The ring round a drone motor's rotor carries the magnets and closes their magnetic circuit. Heights are measured down from the bell's shoulder.

- Bell: aluminium, 56 mm across at the shoulder, with a spigot 53.89 mm in diameter and 2.2 mm long that enters the ring. Its wall is 1.5 mm.
- Magnets: 28, bonded inside on 53.74 mm, from 2.2 to 12.2 mm down, each about 4.8 mm wide. Field in the air gap about 1.1 T. The set weighs 16 g.
- Motor leads cross underneath, 14.7 mm down, and must not be touched.
- Speed up to 6,500 rpm, torque 0.8 N m.
- Open to dew and dust.
- 800 a year, as light as the magnets allow.

Magnetism sets the wall, not strength. The magnets pull outward with about 190 N in all at 6,500 rpm, only 2 MPa of hoop stress. But half of each magnet's flux turns along the ring: 2.4 mm × 1.1 T × 10/12.7, squeezed into 1.1 mm, is about 1.9 T. That is close to what mild steel carries, so a thinner wall would leak flux.

The ring is therefore turned from S355, 56 mm outside and flush with the bell, with a 53.8 mm bore. It is 12.7 mm long. That covers the magnets by 0.5 mm and stays 2 mm above the leads.

The spigot presses in with 0.09 mm of interference. If it did not give at all, the ring would see 0.09 / 53.8 × 210,000 = 350 MPa, just at yield. The thin aluminium spigot does give, so the real stress is lower.

Plain steel rusts, so the ring is painted, with its fits masked.

The model, in CadQuery:

```python
"""Rotor ring. z runs up from the underside of the motor's base; the bell's shoulder is at RING_TO."""

import cadquery as cq

MOTOR_D, RING_BORE, RING_FROM, RING_TO = 56, 53.8, 6.5, 19.2

points = [(RING_BORE, RING_FROM), (MOTOR_D - 0.4, RING_FROM), (MOTOR_D, RING_FROM + 0.2), (MOTOR_D, RING_TO), (RING_BORE, RING_TO)]

result = (
    cq.Workplane("XZ")
    .polyline([(d / 2, z) for d, z in points])
    .close()
    .revolve(360, (0, 0, 0), (0, 1, 0))
)
```
